- Function: holds the elbow reducer of a robot in one cheek of its lower arm.
- Datum: the cheek's outer seat, on the elbow axis; z outwards, y towards the motor, mm.
- Cheek: 8 thick, bore 114, seat 138 across. It can take threads on a 125 circle.
- Reducer: mounting face at z −12, pointing outwards; body 110, centring boss 60 diameter and 6 long, twelve M4 clearance holes on a 102 circle. The reducer has to go in from outside.
- Belt: leaves the reducer's pulley towards +y, z 1.5 to 10.5, and is 41 wide over both strands.
- Torque: 172 N m peak, reversing.
- The angular position must repeat after service.
- Quantity: 400 a year.

Because the reducer enters from outside, it has to hang on a part that fills the cheek's bore. The 110 mm body passes the 114 mm bore, so hub and reducer go in as one unit.

The hub is a ring turned from 6061: a 114 mm spigot down to z −12, where the reducer seats, and a 136 mm flange 4 mm thick on the cheek. Its 60 mm bore centres the reducer's boss. The reducer's M4 threads run right through the hub.

The belt would cut through the flange, so a slot 44 mm wide is milled there down to z −0.5. That leaves about 1.5 mm beside the strands and 2 mm under them. One of twelve screw places falls in the slot and is left out. The other eleven M4 carry 172 / 0.0625 / 11 = 250 N each by friction. A 4 mm dowel on the same circle sets the angle, but only roughly. Its hole is 4.1 mm and the spigot has 0.1 mm of play, so the hub can turn (0.05 + 0.05) / 62.5 = 0.0016 rad, or 0.09°, either way. That is 0.8 mm at the tool flange, 490 mm from the elbow. The dowel alone does not make the position repeat: whenever the hub has been off, the joint must be zeroed again with the gauge pin that enters both the lower arm and the elbow.

The model, in CadQuery:

```python
"""Elbow hub."""

import cadquery as cq

LEAD_IN = 0.5
WIDE_SLIDE = 0.1  # play of a spigot over 100 across
DOWEL_PLAY = 0.1
CLEARANCE = {4: 4.5}
FLANGE_T = 4
JOINT_WALL = 8
FORK_HALF = 60
ELBOW_HUB_PILOT, ELBOW_HUB_FLANGE, ELBOW_HUB_CIRCLE, J3_FACE_Y = 114, 136, 125, 56

# the strain-wave unit that is bolted to the hub
UNIT_BOSS, UNIT_CIRCLE, UNIT_SCREW, UNIT_SCREWS = 60, 102, 4, 12

ELBOW_HUB_Z = J3_FACE_Y - FORK_HALF - JOINT_WALL

bore_r = UNIT_BOSS / 2
pilot_r = (ELBOW_HUB_PILOT - WIDE_SLIDE) / 2
flange_r = ELBOW_HUB_FLANGE / 2

# (radius, height), with the square outer corners chamfered
ELBOW_HUB_PROFILE = [
    (bore_r, ELBOW_HUB_Z + LEAD_IN),
    (bore_r + LEAD_IN, ELBOW_HUB_Z),
    (pilot_r - LEAD_IN, ELBOW_HUB_Z),
    (pilot_r, ELBOW_HUB_Z + LEAD_IN),
    (pilot_r, 0),
    (flange_r - LEAD_IN, 0),
    (flange_r, LEAD_IN),
    (flange_r, FLANGE_T - LEAD_IN),
    (flange_r - LEAD_IN, FLANGE_T),
    (bore_r + LEAD_IN, FLANGE_T),
    (bore_r, FLANGE_T - LEAD_IN),
]

top = cq.Workplane("XY", origin=(0, 0, FLANGE_T))

# the belt's way out
pocket = (
    cq.Workplane("XY", origin=(0, 48, -LEAD_IN))
    .rect(44, 66)
    .extrude(FLANGE_T + LEAD_IN)
    .edges("|Z")
    .fillet(6)
)

hub = (
    cq.Workplane("XZ")
    .polyline(ELBOW_HUB_PROFILE)
    .close()
    .revolve(360, (0, 0, 0), (0, 1, 0))
    # hub screws, with none where the belt passes
    .copyWorkplane(top)
    .polarArray(ELBOW_HUB_CIRCLE / 2, 120, 300, 11)
    .hole(CLEARANCE[4])
    # tapped holes for the unit's housing screws
    .copyWorkplane(top)
    .polarArray(UNIT_CIRCLE / 2, 0, 360, UNIT_SCREWS)
    .hole(UNIT_SCREW)
    # dowel that clocks the flange
    .copyWorkplane(top)
    .polarArray(ELBOW_HUB_CIRCLE / 2, -75, 360, 1)
    .hole(4 + DOWEL_PLAY)
    .cut(pocket)
)

result = hub
```
